Large wheel of the third reduction in a steering servo. It is joined to a steel pinion and turns with it on a 3 mm pin. Heights are from the pinion's shoulder, on which the wheel rests.

- Pinion end: 12 teeth, module 0.7, shift +0.3, tips turned to 9 mm, 2.3 long
- Driven by an 11-tooth hardened pinion, module 0.5, 20°, shift +0.5, at 13.75 mm centres and 4:1; its teeth reach 3.8
- 1.4 N m at stall, both ways, about 150 rpm
- Above: a bush face at 2.4, a fixed boss 8.6 mm across from 2.7 up, two more fixed bosses over the rim from 4.0 up, the roof at 4.6
- Beside: a 9.2 mm shaft, 16.1 mm from the axis
- The centres are moulded and vary; the mesh must not bind
- Greased; 20,000 a year

The mesh fixes 44 teeth of module 0.5 with −0.5 shift. The 22.5 mm tip diameter passes the neighbouring shaft by 0.25 mm.

The tooth force is 1.4 N m / 11 mm = 127 N. Against so small a pinion, the flank pressure comes to an estimated 1,250 MPa, still to be tested. Brass would not stand that, so the wheel is 42CrMo4, induction-hardened on its teeth. The hub stays as it was broached.

The bush leaves only 2.4 mm at the middle, which is narrow for the teeth. So the web is 2.1 mm thick and the rim 3.5 mm, with a 10 mm recess that the fixed boss dips into.

The hole is broached to the pinion's shortened teeth and locks by shape. Hobbing on that hole keeps the teeth true to it. They are cut 0.06 mm thin, so that the mesh stays free when the centres close up.

The part in build123d (millimetres):

```python
"""Wheel C. Recessed for the boss of the centre pin"""

from collections import namedtuple
from math import acos, cos, radians, sin, tan
from build123d import *

Teeth = namedtuple("Teeth", "module count shift tip angle backlash root_r", defaults=(20, 0.02, 0))
WHEEL_BC = Teeth(0.5, 44, -0.5, 22.5, 20, 0.06)
PINION_C = Teeth(0.7, 12, 0.3, 10.2)
Seat = namedtuple("Seat", "d pilot")
SEAT_C = Seat(9, 7.6)
SEAT_PRESS = 0.02
SEAT_FLANK_PRESS = 0.01
GEAR_CHAMFER = 0.2
WHEEL_C_T = 3.5
WHEEL_C_WEB = 2.1
WHEEL_C_RECESS_D = 10
UP = (Align.CENTER, Align.CENTER, Align.MIN)


def polar(radius, angle):
    return radius * cos(angle), radius * sin(angle)


def tooth_gaps(teeth, thicker=0):
    """The involute gaps that the hob cuts in a turned blank; a tooth is left on +x."""
    m, z, alpha = teeth.module, teeth.count, radians(teeth.angle)
    base, root, tip = m * z / 2 * cos(alpha), m * (z / 2 + teeth.shift - 1.25), teeth.tip / 2 + 0.02
    thickness = m * (radians(90) + 2 * teeth.shift * tan(alpha)) - teeth.backlash + thicker
    start, pitch = max(base, root), radians(360 / z)
    radii = [start + (tip - start) * (k / 4) ** 1.5 for k in range(5)]
    flank = [(r, thickness / (m * z) + tan(alpha) - alpha - tan(acos(base / r)) + acos(base / r)) for r in radii]
    foot, crest = flank[0][1], flank[-1][1]
    with BuildSketch() as gap:
        with BuildLine():
            Spline(*[polar(r, half) for r, half in flank])
            Polyline(polar(tip, crest), polar(tip + m, pitch / 2), polar(tip, pitch - crest))
            Spline(*[polar(r, pitch - half) for r, half in flank])
            ThreePointArc(polar(root, foot), polar(root, pitch / 2), polar(root, pitch - foot))
            if start > root:
                Line(polar(root, foot), polar(start, foot))
                Line(polar(root, pitch - foot), polar(start, pitch - foot))
        make_face()
        if teeth.root_r:
            fillet(gap.vertices().sort_by_distance((0, 0, 0))[:2], teeth.root_r)
    with BuildSketch() as gaps:
        with PolarLocations(0, z):
            add(gap.sketch)
    return gaps.sketch


def toothed_hole(pinion, seat):
    """The broached hole of a wheel: tight on tips and flanks of the pinion's shortened teeth."""
    with BuildSketch() as hole:
        Circle((seat.d - SEAT_PRESS) / 2)
        add(tooth_gaps(pinion, -SEAT_FLANK_PRESS), mode=Mode.SUBTRACT)
        Circle(seat.pilot / 2)
    return hole.sketch


def half_section(points):
    """A turned outline through (diameter, z) points, ready to revolve."""
    with BuildSketch(Plane.XZ) as section:
        with BuildLine():
            Polyline([(d / 2, z) for d, z in points], close=True)
        make_face()
    return section.sketch


def stepped_blank(bore, *steps):
    """(diameter, z) outline of a bored blank whose steps are (diameter, top z); both ends are chamfered."""
    c, (first, _), (last, length) = GEAR_CHAMFER, steps[0], steps[-1]
    corners = [point for (d, z), (then, _) in zip(steps, steps[1:]) for point in ((d, z), (then, z))]
    return [(bore, 0), (first - 2 * c, 0), (first, c), *corners, (last, length - c), (last - 2 * c, length), (bore, length)]


WHEEL_C_BLANK = stepped_blank(SEAT_C.pilot, (WHEEL_BC.tip, WHEEL_C_T))

with BuildPart() as wheel:
    revolve(half_section(WHEEL_C_BLANK), Axis.Z)
    with Locations((0, 0, WHEEL_C_WEB)):
        Cylinder(WHEEL_C_RECESS_D / 2, WHEEL_C_T, align=UP, mode=Mode.SUBTRACT)
    extrude(tooth_gaps(WHEEL_BC), amount=WHEEL_C_T, mode=Mode.SUBTRACT)
    extrude(toothed_hole(PINION_C, SEAT_C), amount=WHEEL_C_T, mode=Mode.SUBTRACT)

result = wheel.part
```
